- A small plastic fuel tank on a drone is bolted down along one line only, with metal feet that hold it 5 mm above a metal deck. This part supports the free edge, 52 mm from that line, so that the tank can't rock.
- One sits near each side, glued to the deck, under a flat part of the tank's floor 22 mm across.
- The tank weighs under 3 kg full; landings reach 3 g and the engine shakes it all the time.
- The moulded floor's height varies by some tenths of a millimetre.
- Petrol and crop spray may wet it.
- 300 a year.

A rigid block would either leave a gap or strain the tank, as the floor's height varies. A rubber pad thicker than the gap stays in touch either way. At 6 mm it is 1 mm thicker than the 5 mm gap, so a few tenths of error, or a tank that lifts in vibration, doesn't free it.

Solid rubber is too stiff for this, though. To squeeze the ring's 280 mm² by 1 mm takes about 0.33 MPa even at 40 Shore A, so 90 N a pad, three times the full tank's weight; common, harder sheet takes twice that or more. The tank's floor would bend round its feet instead, much as on a rigid block. So the pad is firm closed-cell NBR foam, which takes some 15 N.

NBR is the rubber to use where petrol drips. The pad is 20 mm across, inside the 22 mm flat, and has a 6.6 mm hole in its middle. It is punched from sheet, as NBR foam often holds PVC, which gives off acid fumes under a laser: the sheet sets the thickness, and 300 plain rings a year need no mould.

The part in CadQuery (millimetres):

```python
"""Tank pad."""

import cadquery as cq

CLEAR = {3: 3.4, 4: 4.5, 5: 5.5, 6: 6.6}
PAD_D = 20
PAD_T = 6  # firm closed-cell NBR foam, squeezed to 5 under the tank

result = cq.Workplane("XY").circle(PAD_D / 2).circle(CLEAR[6] / 2).extrude(PAD_T)
```
